In a fibre splicer, a motor's screw drives this part along, and it pushes a sliding stage against a spring. To test a splice it backs away and leaves the stage to the spring.

Datum: the screw's axis; lengths run from the stage's pushed face toward the motor, at mid-stroke (mm).
- Screw: M3 x 0.5, threaded from 2.5 before the datum to 7.5 behind it.
- Travel: 2 each way.
- Motor wall: 7.5 behind the datum, with two screw heads that stand 1.6 off it.
- Stage face: 9 wide, with a slot up to 3.6 wide from the axis downward for the screw.
- Bench: a flat surface 3.5 below the axis, all along the travel. Nothing else is near enough to guide the part.
- Push: 2.3 N at most.

It must not turn with the screw. Two per splicer make 6,000 a year.

Brass C360 runs well on a steel screw and cuts cleanly. At 2.3 N strength is no concern, so the nut is simply sawn from 6 x 8 flat bar, drilled and tapped M3.

The bar does the guiding. Its underside lies 3.25 below the axis, 0.25 above the bench, and when the screw tries to turn the nut, an edge meets the bench after about 5°. No pin or groove is needed. The cost is lost motion: 10° from one side to the other is 0.5 × 10 / 360 = 0.014 on reversal, so the final approach should always come from the same direction.

The width of 6 bridges the stage's slot and bears at least 1.2 on each side of it.

The length is 3.5, seven threads. At either end of travel the whole nut is still on the thread, and 2 remain before the motor's wall, 0.4 before its screw heads.

CAD program (CadQuery, mm):

```python
"""Feed nut. Its flat underside runs just over the bench, which keeps it from turning."""

import cadquery as cq

BENCH_TOP = -16
FEED_Z = -12.5
NUT_L = 3.5

NUT_W, NUT_H = 6, 8
NUT_UNDER = BENCH_TOP + 0.25 - FEED_Z

result = (
    cq.Workplane("YZ")
    .center(0, NUT_UNDER + NUT_H / 2)
    .rect(NUT_W, NUT_H)
    .extrude(NUT_L)
    .cut(cq.Workplane("YZ").circle(3 / 2).extrude(NUT_L))
)
```
